Both front arms of a drone hinge on this part, each bending its pin with 23.5 N m. From the middle of its top face: 6 mm pins at x ±62 in bushes 8 across and 7 long with 12 by 1 flanges, in forks 19 high inside and 25 outside; open arms point 35.6° forward of sideways and fold back 120°, and their stops bear at y 17 under clamps on M5 studs (x ±21.5, 9 down) with heels 3.5 by 7.5, 1.5 deep, at x ±16.25. Side plates end at x ±50, with M4 screws 36 and 62 back, 6 and 19 down; a 6 mm cable runs to each arm at y 5.5, 14 down, tied at x ±26, battery leads rise through the middle, and small screws enter the top (M3, x ±32.8, y 2.9) and front (M2.5, x ±8, 10 down).

The pin positions decide how true the rotors stand, so both hinges belong in one piece, milled from 7075 and reamed for the bushes.

The block is 25 mm high, flush with the forks. At each pin it steps down by 4.05 mm above and below, to a lug of 16.9 mm; with two flanges that makes 18.9 in a 19 mm fork. The steps have a radius of 14.5 mm, so the fork can swing. The lug is 12 mm wide, and the arm's moment gives about 42 MPa in its neck and some 123 beside the bore, where only 4 mm of that width is left.

The cables need a way past the lugs. I cut a channel 9 mm wide from below, under a 6 mm roof that also holds the top M3 threads. It leaves a 7 mm front wall for the M5 studs. Ribs at x ±26, with two holes down through each, take the cable ties, and the roof is open over the middle 40 mm for the battery leads.

Cheeks 4 mm thick run back outside the side plates, with four M4 screws each.

CAD program (build123d, mm):

```python
"""Front bulkhead."""

import math
from build123d import *

WHEELBASE = 820
MOTOR_XY = WHEELBASE / 2 / math.sqrt(2)
PIN_X, PIN_Y = 62, 116  # arm hinges
ARM_OFFSET = 8.5  # from the hinge pin to the arm's centre line
PIN_TO_POD = math.hypot(MOTOR_XY - PIN_X, MOTOR_XY - PIN_Y)
ARM_ANGLE = math.degrees(math.atan2(MOTOR_XY - PIN_Y, MOTOR_XY - PIN_X) - math.asin(ARM_OFFSET / PIN_TO_POD))
PITCH = {2.5: 0.45, 3: 0.5, 4: 0.7, 5: 0.8, 8: 1.25}  # ISO metric coarse
CLEAR = {2.5: 2.9, 3: 3.4, 4: 4.5, 5: 5.3}
FRAME_X = 50  # outer face of the side plates
HINGE_H = 25
LUG_STEP = 4.05
LUG_R = 6
STEP_R = 14.5
FACE_Y, BACK_Y, CHEEK_T, CHEEK_END = 17, -4, 4, -68
CHEEK_HOLES = [(y, z) for y in (-36, -62) for z in (-6, -19)]
CHANNEL_Y, CHANNEL_ROOF, WINDOW_X = (1, 10), 6, 20  # way for the harness
WINDOW_Y, CHANNEL_W = sum(CHANNEL_Y) / 2, CHANNEL_Y[1] - CHANNEL_Y[0]
HARNESS_D = 6
TIE_X = 26
TIE_RIB = 4.5
TIE_HOLES_AT = 2.9
TIE_HOLE_D = 3
GRIP_Z = -14
TIE_RIB_Z = GRIP_Z + HARNESS_D / 2
BUSH_D = 8
STUD_X = 21.5
STUD_Z = -9
END_SCREW = (8, -8)
SWITCH_D = 8
CANOPY_SCREW, CANOPY_THREAD = (43, -9), 7  # on the rear bulkhead
CANOPY_LUG_AT = (37.5, -2.3)
CANOPY_LUG_PITCH = 7
SLEEVE_X = (-13, 22)
DOG_R = 7
HEEL = (3.5, 7.5)
HEEL_DEPTH = 1.5
HEEL_PLAY = 0.15
NOSE_CORNER = 48


def outline(points, plane=Plane.XY):
    """A face through corners (x, y) or (x, y, radius)."""
    edges, ends = [], []
    for before, (x, y, *r), after in zip([points[-1], *points], points, [*points[1:], points[0]]):
        at = Vector(x, y)
        a, b = (Vector(*before[:2]) - at).normalized(), (Vector(*after[:2]) - at).normalized()
        half = math.acos(max(-1, min(1, a.dot(b)))) / 2
        if r and r[0] > 0:
            ends.append((at + a * (r[0] / math.tan(half)), at + b * (r[0] / math.tan(half))))
            edges.append(Edge.make_three_point_arc(ends[-1][0], at + (a + b).normalized() * (r[0] / math.sin(half) - r[0]), ends[-1][1]))
        else:
            ends.append((at, at))
    edges += [Edge.make_line(a[1], b[0]) for a, b in zip(ends, [*ends[1:], ends[0]]) if (a[1] - b[0]).length > 1e-5]
    face = Face(Wire(edges))
    return (face if face.normal_at().Z > 0 else -face).transform_shape(plane.reverse_transform)


def box(x, y, w, h, r=0):
    return [(x - w / 2, y - h / 2, r), (x + w / 2, y - h / 2, r), (x + w / 2, y + h / 2, r), (x - w / 2, y + h / 2, r)]


def both_sides(half):
    return [*half, *((-x, *rest) for x, *rest in reversed(half))]


def prisms(shapes, plane, amount, mode=Mode.ADD):
    extrude([outline(points, plane) for points in shapes], amount=abs(amount), dir=plane.z_dir * math.copysign(1, amount), mode=mode)


def prism(points, plane, amount, mode=Mode.ADD):
    prisms([points], plane, amount, mode)


def discs(plane, points, d, amount, mode=Mode.ADD):
    extrude([Face(Wire.make_circle(d / 2, Plane(plane.from_local_coords(q), plane.x_dir, plane.z_dir))) for q in points], amount=abs(amount),
            dir=plane.z_dir * math.copysign(1, amount), mode=mode)


def holes(plane, points, d, depth):
    discs(plane, points, d, -depth, Mode.SUBTRACT)


def tapped(plane, points, m, depth):
    """Blind threads, with room for the tap under them."""
    holes(plane, points, m, depth)
    holes(plane, points, m - PITCH[m], depth + 3 * PITCH[m])


def on_arm(a, b):
    """A point of the open arm, in its bulkhead's plan."""
    c, s = math.cos(math.radians(ARM_ANGLE)), math.sin(math.radians(ARM_ANGLE))
    return PIN_X + a * c - b * s, a * s + b * c


def spot(place, x=0, y=0, z=0):
    return tuple(round(v, 4) for v in (place * Pos(x, y, z)).position)


SIDES = (-1, 1)
CANOPY_LUGS = [Pos(s * CANOPY_LUG_AT[0], CANOPY_LUG_AT[1], 0) * Rot(0, 0, 90 + s * (90 - NOSE_CORNER)) for s in SIDES]
FORK_ROOT, HEEL_X = SLEEVE_X[0] - 0.3, HEEL[0] / 2 - DOG_R
MOUTH = [(38.5, CHANNEL_Y[0], 6), (*on_arm(FORK_ROOT - 4, LUG_R), 4.2), on_arm(-2, LUG_R), (on_arm(-2, LUG_R)[0], CHANNEL_Y[1])]


def bulkhead(end):
    """A bar with a hinge lug and a cheek at each end, and a channel for the harness in its underside."""
    root = FORK_ROOT
    corner = on_arm(root, (FACE_Y - on_arm(root, 0)[1]) / math.cos(math.radians(ARM_ANGLE)))
    cheek = FRAME_X + CHEEK_T
    lug = [(*on_arm(root, LUG_R), 4.2), (*on_arm(LUG_R, LUG_R), LUG_R)]
    inside = [(FRAME_X, CHEEK_END, 1), (FRAME_X, -22, 4.2), (32, BACK_Y, 6)]
    lug += [(*on_arm(LUG_R, -LUG_R), LUG_R), (cheek, on_arm(LUG_R, -LUG_R)[1] - (on_arm(LUG_R, -LUG_R)[0] - cheek) * math.tan(math.radians(ARM_ANGLE)), 4.2)]
    prism(both_sides([(*corner, 3), *lug, (cheek, CHEEK_END, 1), *inside]), Plane.XY, -HINGE_H)
    under = Plane.XY.offset(-HINGE_H)
    for s in SIDES:
        fork = [(s * x, y) for x, y in (on_arm(root, 0), on_arm(LUG_R + 2, 0), on_arm(LUG_R + 2, STEP_R), on_arm(root, STEP_R))]
        for plane, depth in ((Plane.XY, -LUG_STEP), (under, LUG_STEP)):
            discs(plane, [(s * PIN_X, 0)], 2 * STEP_R, depth, Mode.SUBTRACT)
            prism(fork, plane, depth, Mode.SUBTRACT)
    holes(Plane.XY, [(s * PIN_X, 0) for s in SIDES], BUSH_D, HINGE_H)
    beyond = [(TIE_X + TIE_RIB / 2, CHANNEL_Y[0], 4.2), *MOUTH, (TIE_X + TIE_RIB / 2, CHANNEL_Y[1], 4.2)]
    prisms([box(0, WINDOW_Y, 2 * TIE_X - TIE_RIB, CHANNEL_W, 4.2), *([(s * x, *rest) for x, *rest in beyond] for s in SIDES)], under, HINGE_H - CHANNEL_ROOF, Mode.SUBTRACT)
    prisms([box(s * TIE_X, WINDOW_Y, 3 * TIE_RIB, CHANNEL_W) for s in SIDES], under, HINGE_H + TIE_RIB_Z, Mode.SUBTRACT)
    holes(Plane.XY, [(s * TIE_X, WINDOW_Y + k * TIE_HOLES_AT) for s in SIDES for k in SIDES], TIE_HOLE_D, -TIE_RIB_Z)
    face = Plane((0, FACE_Y, 0), (-1, 0, 0), (0, 1, 0))
    wall = FACE_Y - CHANNEL_Y[1]
    tapped(face, [(s * STUD_X, STUD_Z) for s in SIDES], 5, wall + 2.5 * PITCH[5])
    w, h = (size + 2 * HEEL_PLAY for size in HEEL)
    prisms([box(s * (STUD_X + HEEL_X), STUD_Z, w, h, w / 2) for s in SIDES], face, -HEEL_DEPTH, Mode.SUBTRACT)
    for s in SIDES:
        holes(Plane.YZ.offset(s * (FRAME_X + CHEEK_T / 2) + CHEEK_T / 2), CHEEK_HOLES, CLEAR[4], CHEEK_T)
    if end == "front":
        prism(box(0, WINDOW_Y, 2 * WINDOW_X, CHANNEL_W, 4.2), Plane.XY, -CHANNEL_ROOF, Mode.SUBTRACT)
        holes(face, [(s * END_SCREW[0], END_SCREW[1] - 2) for s in SIDES], 2.5, wall)
        holes(Plane.XY, [spot(lug, CANOPY_LUG_PITCH)[:2] for lug in CANOPY_LUGS], 3, CHANNEL_ROOF)
    else:
        prism(box(0, BACK_Y, 2 * WINDOW_X, 2 * (CHANNEL_Y[0] - BACK_Y) + 2), under, HINGE_H - CHANNEL_ROOF, Mode.SUBTRACT)
        holes(face, [(0, -HINGE_H / 2)], SWITCH_D, wall)
        tapped(Plane.XY, [(s * CANOPY_SCREW[0], CANOPY_SCREW[1]) for s in SIDES], 3, CANOPY_THREAD)


with BuildPart() as p:
    bulkhead("front")

result = p.part
```
